When the power is off, the operator should be able to turn the manipulator's swing by hand from the back of its motor. One turn of the motor moves the arm 7.2°, so this is for fine setting. I expect no more than 0.02 N·m at the shaft.

The motor's rear shaft is 5 mm in diameter, sticks out 8 mm from the rear face and has a flat 0.5 mm deep. Keep 1 mm off the motor. The knob spins whenever the motor runs, up to about 330 rpm, so nothing on it may catch a sleeve or a cable. Ten a year.

A plain cylinder, 12 mm in diameter and 11 mm long, is enough to grip. At 0.02 N·m the fingertips push with 0.02 / 0.006 = 3.3 N. It is turned from 6061 bar and anodised black.

The fastening settles the diameter. The shaft's flat lies 2 mm from the axis, so an M3 set screw 3 mm long ends exactly at the 5 mm radius. In a 10 mm knob only its middle would be flush: 1.5 mm to the side the knob's surface would lie at √(5² − 1.5²) = 4.77 mm, so the screw's rim would stand 0.23 mm proud and could catch a sleeve while the motor spins. At 12 mm the surface lies at √(6² − 1.5²) = 5.81 mm there, and the rim is sunk by 0.8 mm and catches nothing. The outer edge is chamfered for the same reason.

The bore is reamed to 5 mm and is 7.2 mm deep, for the 7 mm of shaft that remain beyond the gap. It is blind, so the end is closed and smooth. The set screw sits 4.2 mm from the open end, well onto the flat.

The model, in OpenSCAD:

```openscad
// Swing knob.

$fn = 96;

LEAD_IN = 0.4;
REAM_STOCK = 0.2;
REAM_ROOM = 0.8;
MOTOR_SHAFT = 5;
KNOB_SCREW = 4.2;
KNOB_BORE = 7.2;
SWING_KNOB = [[0, 0], [12, 0], [12, 10.5], [11, 11], [0, 11]];  // wide enough to sink the set screw's rim
eps = 0.01;

// A profile of [diameter, place along the axis] revolved about z.
module turned(profile) {
    rotate_extrude()
        polygon([for (p = profile) [p[0] / 2, p[1]]]);
}

// A blind reamed seat with a lead-in, drilled a little deeper.
module reamed(d, depth, beyond = REAM_ROOM) {
    turned([
        [0, -eps],
        [d + 2 * (LEAD_IN + eps), -eps],
        [d, LEAD_IN],
        [d, depth],
        [d - REAM_STOCK, depth],
        [d - REAM_STOCK, depth + beyond],
        [0, depth + beyond]
    ]);
}

module knob(profile) {
    difference() {
        turned(profile);
        reamed(MOTOR_SHAFT, KNOB_BORE);
        translate([0, 0, KNOB_SCREW])
            rotate([-90, 0, 0])
                cylinder(d = 3, h = 8);
    }
}

knob(SWING_KNOB);
```
